- Needed: 120 a year, one for each welding cart. It is the fixed axle on which a 15 kg wire spool turns, standing out level from a steel bracket.
- Datum: the bracket's face; distances run outward, mm.
- Bracket and panel behind it: 6 thick together, with three 9 mm holes on a 52 circle.
- Dust cover's back: its flat, 2.9 thick, lies from 46 to 48.9. It has a 37 opening and three 5.5 holes on a 54 circle, and must be held here.
- Spool hub: acetal, bore 25, from 54 to 170. The spool's centre is at 110.
- Brake for the hub: a felt washer, 25 x 44 x 4, to be squeezed to 3 against the hub's outer end by a steel washer with an 8.4 hole.
- Truck transport: take three times the spool's weight.

Three times 15 kg is about 440 N, acting 56 mm outside the hub's seat. A 24.8 mm shaft sees 440 × 56 / 1,497 = 16 MPa, so aluminium bar is ample and the part can be turned in one piece.

The diameters step down outward. A 70 mm collar, 46 long, stands on the bracket and gives the cover its seat. A 36 mm neck passes the cover's opening and ends at 54 as the hub's shoulder. The shaft then leaves the hub 0.2 mm of play.

The shaft ends at 173, 3 mm beyond the hub. The end washer is screwed hard against it, so the felt is always squeezed to 3 mm and the drag doesn't depend on how tight the screw is.

Threads go in from both ends: three M8, 16 deep, at the back; three M5 in the collar's front for the cover; one M8 in the tip.

The part in CadQuery (millimetres):

```python
"""Spool spindle."""

import math
import cadquery as cq

COLLAR_D, COLLAR_L, COLLAR_PCD, SPINDLE_D, SPINDLE_L = 70, 46, 52, 25, 173
PITCH = {5: 0.8, 8: 1.25}
POINT = math.tan(math.radians(31))  # a 118 degree drill point


def tap_drill(d):
    return round(d - PITCH[d] + 0.001, 1)


def hole_tool(d, depth):
    core = tap_drill(d)
    deep = depth + 2 * PITCH[d]
    return (
        cq.Workplane("XZ")
        .polyline([
            (0, 2),
            (d / 2, 2),
            (d / 2, -depth),
            (core / 2, -depth),
            (core / 2, -deep),
            (0, -deep - core / 2 * POINT),
        ])
        .close()
        .revolve(360, (0, 0, 0), (0, 1, 0))
        .val()
    )


def drill(workplane, d, depth):
    """Tapped hole tools at the points of the workplane."""
    tool = hole_tool(d, depth)
    return workplane.eachpoint(lambda loc: tool.moved(loc), True)


HUB_Z = COLLAR_L + 8

collar = cq.Workplane("XY").circle(COLLAR_D / 2).extrude(COLLAR_L).edges("%CIRCLE").chamfer(1)
hub = (
    cq.Workplane("XY", origin=(0, 0, COLLAR_L))
    .circle(36 / 2)
    .extrude(HUB_Z - COLLAR_L)
    .faces(">Z")
    .edges()
    .chamfer(0.5)
)
spindle = (
    cq.Workplane("XY", origin=(0, 0, HUB_Z))
    .circle((SPINDLE_D - 0.2) / 2)
    .extrude(SPINDLE_L - HUB_Z)
    .faces(">Z")
    .edges()
    .chamfer(1)
)

underside = cq.Workplane(cq.Plane(origin=(0, 0, 0), xDir=(1, 0, 0), normal=(0, 0, -1)))
collar_top = cq.Workplane("XY", origin=(0, 0, COLLAR_L))
spindle_end = cq.Workplane("XY", origin=(0, 0, SPINDLE_L))

result = (
    collar.union(hub)
    .union(spindle)
    .cut(drill(underside.polarArray(COLLAR_PCD / 2, -90, 360, 3), 8, 16))
    .cut(drill(collar_top.polarArray((COLLAR_PCD + 2) / 2, 30, 360, 3), 5, 10))
    .cut(drill(spindle_end.pushPoints([(0, 0)]), 8, 16))
)
```
